- Drives a push rod 5 mm forward in a blind 23 mm air cylinder. Datum: cylinder floor.
- Stops: the floor, and a fixed face 12.8 mm from it. A pocket in that face, 14.4 mm across and 4.2 mm deep, takes the spring's front end and leaves room round the rod.
- Air up to 8 bar (332 N) enters by a 1.6 mm side hole centred 3.8 mm from the floor. None may leak to the rod side.
- Rod: M4 × 0.5 male thread, 5.4 long, with a 4.95 mm shoulder that sits 9.5 mm from the floor.
- Return spring: 14 mm outside, 1.3 mm wire, 28 to 46 N. Its front end is fixed 17.0 mm from the floor, and it needs 15.5 mm at rest.
- Seal: O-ring 20 × 1.5.
- A switch outside the cylinder senses a ring magnet, 21 × 17 × 3, centred 2.4 mm from the floor.
- 200 a year.

The magnet must be readable through the cylinder wall, so the piston cannot be steel. C360 brass is not magnetic and turns quickly, and boss, lands, seal groove and thread come from one chucking.

With 12.8 mm between the stops and 5 mm of stroke, the body is 7.8 mm high. The seal groove starts 4.7 mm from the floor, just beyond the edge of the air hole at 4.6 mm. It is 1.3 mm deep from the bore, which squeezes the 1.5 mm cord by 13% and keeps drag low. Outside diameter is 22.92 mm.

The spring sinks into a ring groove, 8.4 to 14.4 mm across, down to a 1.5 mm floor, so it adds no length. The boss inside it takes the rod. Its thread is blind, 6.2 mm deep, so no air can pass along it. The magnet is glued on a 16.94 mm seat against a shoulder, with 1.3 mm of wall between it and the spring.

The part in FreeCAD (millimetres):

```python
"""Ejector piston."""

import FreeCAD as App
import Part
from FreeCAD import Vector
from math import radians, tan

LEAD_IN = 0.3
DRILL_POINT = 140
TAP_RUNOUT = 2  # pitches drilled beyond a blind thread
GROOVE_W = 2
GROOVE_DEPTH = 1.3
LAND = 0.8
EJECT_BORE = 23
PISTON_PLAY = 0.08  # on diameter; the hard coat of the bores takes 0.025 of it
EJECT_MAGNET_BORE = 17
GLUE_GAP = 0.06
EJECT_FOOT_H, EJECT_FRONT_LAND = 3.9, 1.1
EJECT_PISTON_H = EJECT_FOOT_H + LAND + GROOVE_W + EJECT_FRONT_LAND
EJECT_PISTON_FLOOR = 1.5
EJECT_BOSS_D, EJECT_BOSS_H, EJECT_TAP_DEPTH = 8.4, 9.5, 6.2  # the rod's thread is blind, so no air passes along it
SPRING_POCKET_D = 14.4
ROD_THREAD = 4
ROD_PITCH = 0.5


def point_length(d):
    return d / 2 / tan(radians(DRILL_POINT / 2))


def half_section(points):
    """A section to revolve, from (diameter, z) points."""
    corners = [Vector(d / 2, 0, z) for d, z in points]
    return Part.Face(Part.makePolygon(corners + corners[:1]))


def groove(d0, d1, z, width=GROOVE_W):
    """The outline of a groove in a wall of diameter d1, going up."""
    return [(d1, z), (d0, z), (d0, z + width), (d1, z + width)]


def drill(d, thread_d, top, thread_depth, depth):
    """The outline of a blind tapped hole, from its point up."""
    return [
        (0, top - depth - point_length(d)),
        (d, top - depth),
        (d, top - thread_depth),
        (thread_d, top - thread_depth),
        (thread_d, top),
    ]


C = LEAD_IN
EJECT_SEAT_D = EJECT_MAGNET_BORE - GLUE_GAP
EJECT_PISTON_D = EJECT_BORE - PISTON_PLAY
EJECT_PISTON_FRONT = [
    (EJECT_BOSS_D - 2 * C, EJECT_BOSS_H),
    (EJECT_BOSS_D, EJECT_BOSS_H - C),
    (EJECT_BOSS_D, EJECT_PISTON_FLOOR),
    (SPRING_POCKET_D, EJECT_PISTON_FLOOR),
    (SPRING_POCKET_D, EJECT_PISTON_H),
    (EJECT_PISTON_D, EJECT_PISTON_H),
]
EJECT_PISTON_REAR = [
    (EJECT_SEAT_D - 2 * C, 0),
    (EJECT_SEAT_D, C),
    (EJECT_SEAT_D, EJECT_FOOT_H),
    (EJECT_PISTON_D - 2 * C, EJECT_FOOT_H),
    (EJECT_PISTON_D, EJECT_FOOT_H + C),
]

seal_groove = groove(EJECT_BORE - 2 * GROOVE_DEPTH, EJECT_PISTON_D, EJECT_FOOT_H + LAND)
rod_hole = drill(ROD_THREAD - ROD_PITCH, ROD_THREAD, EJECT_BOSS_H, EJECT_TAP_DEPTH, EJECT_TAP_DEPTH + TAP_RUNOUT * ROD_PITCH)

section = half_section([(0, 0)] + EJECT_PISTON_REAR + seal_groove + EJECT_PISTON_FRONT[::-1] + rod_hole[::-1])
piston = section.revolve(Vector(0, 0, 0), Vector(0, 0, 1), 360)

result = piston
Part.show(result)
```
